Needed: 50,000 a year of the piece that joins three leaning pens at the top of a shaking toy and holds its motor upright between them.

Measured from the centre line and the underside:

- Motor: a steel can, 20.1 mm round with two flats 15.1 mm apart, on the centre line, 17 g. It enters from below and is fitted by hand without tools.
- Motor loads: 2.9 mN m of torque at stall, and a sideways pull of 1.4 N that turns at 6,400 rpm, 25 mm above the plate.
- Pens: plastic stems of 5.7 mm at 90°, 210° and 330°, leaning 6.5° inward, with axes 20.6 mm out at the underside. A shoulder 7.4 mm across bears on the underside. The stems rise 5.5 mm above it, straight for the first 2.8 mm, and must pull out by hand.
- Can and stem sizes vary a little between batches.

Everything here is a push fit on parts that vary, so I want a material that crushes locally: 2 mm plywood, cut by laser.

The motor's opening copies the can with 0.2 mm of play, so it never binds all round, and its flats take the torque. Four small teeth on the arcs bite 0.2 mm each and do the gripping. I estimate 35 N to push the can in. The can tilts most easily about a line through two opposite teeth, where only the other two resist, 9.9 mm from that line. Their half of the friction gives 17.5 × 9.9 = some 170 N mm, against 1.4 × 25 = 35 N mm from the rotating pull.

The stems lean through a square cut, so their holes are slots of 5.97 × 5.7 mm, each with two teeth that leave 5.3 mm.

The outline reaches 26 mm out only at the pens, which leaves 2.6 mm of wood outside each slot. Between them it drops back to 21.5 mm and saves weight high up on the robot.

The part in FreeCAD (millimetres):

```python
"""Top plate."""

import FreeCAD as App
import Part
from FreeCAD import Vector
from math import asin, cos, degrees, radians, sin, tan

LEAN = 6.5  # of each pen, toward the centre line
FOOT_R = 39
PEN_ANGLES = {"Red": 210, "Blue": 330, "Yellow": 90}
PLY = 2
TOP_D, TOP_WAIST_D = 52, 43  # over the three lobes, and between them
LOBE_ANGLE, LOBE_ROOT_ANGLE = 58, 70
LOBE_CORNER_R = 1
TOOTH_R, TOOTH_BITE = 0.5, 0.2  # teeth in the top plate's openings crush as motor and plugs go in, twice as far as piece and cut stray
MOTOR_PLAY, MOTOR_TOOTH_ANGLE = 0.2, 40  # the seat never binds on the can; its four teeth alone grip, with about 35 N to push in
BARREL_LEN = 129
LEAD_IN = 0.3
CAP_LEN, CAP_FOOT_D = 31.5, 9.6
BAND = 1.2  # flange of the nib holder
PLUG_FLANGE = 0.8
PLUG_D = 5.7
PLUG_FLANGE_D = 7.4  # across the shoulder of a pen's end plug, which bears on the plate's underside
CAN_D = 20.1
CAN_FLATS = 15.1

O, Z = Vector(0, 0, 0), Vector(0, 0, 1)


def slope(angle):
    return tan(radians(angle))


FOOT_Z = (CAP_FOOT_D / 2 - LEAD_IN) * sin(radians(LEAN))
BARREL_AT = CAP_LEN + BAND
PLUG_AT = BARREL_AT + BARREL_LEN
TOP_Z = FOOT_Z + (PLUG_AT + PLUG_FLANGE) * cos(radians(LEAN)) + PLUG_FLANGE_D / 2 * sin(radians(LEAN))


def pen_radius(z):
    """How far a pen's axis is from the centre line at height z."""
    return FOOT_R - (z - FOOT_Z) * slope(LEAN)


def polar(r, angle):
    return Vector(r * cos(radians(angle)), r * sin(radians(angle)), 0)


def prism(edges):
    """The closed outline, as thick as the plate."""
    return Part.Face(Part.Wire(edges)).extrude(Vector(0, 0, PLY))


def pen_seat(d, bite, play=0.0, bind=0.0):
    """The square-cut slot for a leaning round of diameter d, with a tooth at each side."""
    r = (d + play) / 2
    x = (d / cos(radians(LEAN)) + PLY * slope(LEAN) - bind) / 2 - r
    seat = prism([
        Part.makeCircle(r, Vector(x, 0, 0), Z, -90, 90),
        Part.makeLine(Vector(x, r, 0), Vector(-x, r, 0)),
        Part.makeCircle(r, Vector(-x, 0, 0), Z, 90, 270),
        Part.makeLine(Vector(-x, -r, 0), Vector(x, -r, 0)),
    ])
    y = d / 2 + TOOTH_R - bite
    return seat.cut([Part.makeCylinder(TOOTH_R, PLY, Vector(0, side * y, 0)) for side in (-1, 1)])


def can_outline(inset=0.0):
    """The motor's round with two flats, so much smaller on each side."""
    r, y = CAN_D / 2 - inset, CAN_FLATS / 2 - inset
    a = degrees(asin(y / r))
    return prism([
        Part.makeCircle(r, O, Z, -a, a),
        Part.makeLine(polar(r, a), polar(r, 180 - a)),
        Part.makeCircle(r, O, Z, 180 - a, 180 + a),
        Part.makeLine(polar(r, 180 + a), polar(r, -a)),
    ])


def lobed_outline():
    """A disc with a broad lobe toward each pen."""
    rim, root = TOP_D / 2, TOP_WAIST_D / 2
    rim_half, root_half = LOBE_ANGLE / 2, LOBE_ROOT_ANGLE / 2
    pitch = 360 / len(PEN_ANGLES)
    edges = []
    for angle in PEN_ANGLES.values():
        following = angle + pitch
        edges += [
            Part.makeCircle(rim, O, Z, angle - rim_half, angle + rim_half),
            Part.makeLine(polar(rim, angle + rim_half), polar(root, angle + root_half)),
            Part.makeCircle(root, O, Z, angle + root_half, following - root_half),
            Part.makeLine(polar(root, following - root_half), polar(rim, following - rim_half)),
        ]
    outline = prism(edges)
    corners = [e for e in outline.Edges if e.BoundBox.ZLength > PLY / 2]
    return outline.makeFillet(LOBE_CORNER_R, corners)


outline, can, plug_seat = lobed_outline(), can_outline(-MOTOR_PLAY / 2), pen_seat(PLUG_D, TOOTH_BITE)
tooth = Part.makeCylinder(TOOTH_R, PLY, Vector(CAN_D / 2 + TOOTH_R - TOOTH_BITE, 0, 0))
tooth_angles = [
    MOTOR_TOOTH_ANGLE,
    180 - MOTOR_TOOTH_ANGLE,
    180 + MOTOR_TOOTH_ANGLE,
    360 - MOTOR_TOOTH_ANGLE,
]
# for the standard 130 frame, whose flats take the torque
motor_seat = can.cut([tooth.rotated(O, Z, angle) for angle in tooth_angles])

plug_seat = plug_seat.translated(Vector(pen_radius(TOP_Z + PLY / 2), 0, 0))
plug_seats = [plug_seat.rotated(O, Z, angle) for angle in PEN_ANGLES.values()]
plate = outline.cut([motor_seat] + plug_seats).removeSplitter()

result = plate
Part.show(result)
```
